A servo rotor carries two rows of eight magnets, and each row needs a core. Please design one core that serves both rows, 40,000 a year.

The shaft's seat is 16.03 mm across, and 11 mm of its length belongs to each core. The magnets are 10.7 mm long, cover 37.5° each, and have an inside radius of 14.03 mm, bond included. They stand every 45° and must be placed without a jig. The second row is turned 7.5° against the first to cancel cogging, and the cores themselves have to set that angle when they meet face to face.

Each row passes on up to 1.12 N m, at up to 6000 rpm. The core also carries the magnets' flux from pole to pole.

Magnet ribs, an angular lock and 40,000 pieces a year point to pressed and sintered steel: it is magnetic, and the press forms every detail. Only the bore is reamed afterwards.

The core is 28 mm across and 11 mm long. Eight ribs, 1.6 mm wide and 0.6 high, stand in the gaps of about 1.8 mm between magnets and place them.

One face has a peg at 11 mm radius and, opposite, a pit. Both are turned 3.75° from a pole. When a second core is flipped onto the first, each peg enters the other's pit and the two half angles add up to 7.5°. So one tool makes both. The peg is 2.6 mm at its root, 1.5 high and tapered 8°; the pit has 0.03 mm of play all round. Both keep about 1.7 mm of metal to bore and rim.

The 16 mm bore grips the shaft by 0.03 mm, far more than 1.12 N m needs. A 0.6 mm lead-in at the outer end starts the press fit.

The part in CadQuery (millimetres):

```python
"""Rotor core."""

import math
import cadquery as cq

SHEET, SHEETS = 0.5, 44
STACK = SHEET * SHEETS
KEY_PLAY = 0.03
POLES, STAGGER = 8, 7.5
CORE_D, CORE_BORE, CORE_L, CORE_LEAD_IN = 28, 16, STACK / 2, 0.6
RIB_W, RIB_H = 1.6, 0.6
CORE_PEG_R, CORE_PEG_D, CORE_PEG_H, CORE_PEG_DRAFT = 11, 2.6, 1.5, 8  # the cores lie face to face, each one's peg in the other's pit: that sets the stagger
BREAK = 0.3


def polar(radius, angle):
    return radius * math.cos(math.radians(angle)), radius * math.sin(math.radians(angle))


def slope(angle):
    return math.tan(math.radians(angle))


def core_body():
    ribs = (  # ribs that place the magnets
        cq.Workplane("XY")
        .polarArray(CORE_D / 2 - RIB_H, 180 / POLES, 360, POLES)
        .rect(4 * RIB_H, RIB_W)
        .extrude(CORE_L)
        .edges("|Z")
        .fillet(BREAK)
    )
    return cq.Workplane("XY").circle(CORE_D / 2).extrude(CORE_L).union(ribs)


def press_bore(length):
    bore = CORE_BORE / 2
    return (
        cq.Workplane("XZ")
        .polyline([(0, 0), (bore + CORE_LEAD_IN, 0), (bore, CORE_LEAD_IN), (bore, length), (0, length)])
        .close()
        .revolve(360, (0, 0, 0), (0, 1, 0))
    )


def core_peg_and_pit():
    """Opposite each other, half the stagger off a pole."""
    root, lean, pit = CORE_PEG_D / 2, CORE_PEG_H * slope(CORE_PEG_DRAFT), CORE_PEG_D / 2 + KEY_PLAY
    depth = CORE_PEG_H + 0.1
    peg = cq.Solid.makeCone(
        root, root - lean, CORE_PEG_H, pnt=cq.Vector(*polar(CORE_PEG_R, STAGGER / 2), CORE_L)
    )
    hollow = cq.Solid.makeCone(
        pit - lean, pit, depth, pnt=cq.Vector(*polar(CORE_PEG_R, 180 + STAGGER / 2), CORE_L - depth)
    )
    return cq.Workplane(obj=peg), cq.Workplane(obj=hollow)


peg, pit = core_peg_and_pit()
result = core_body().union(peg).cut(pit).cut(press_bore(CORE_L))
```
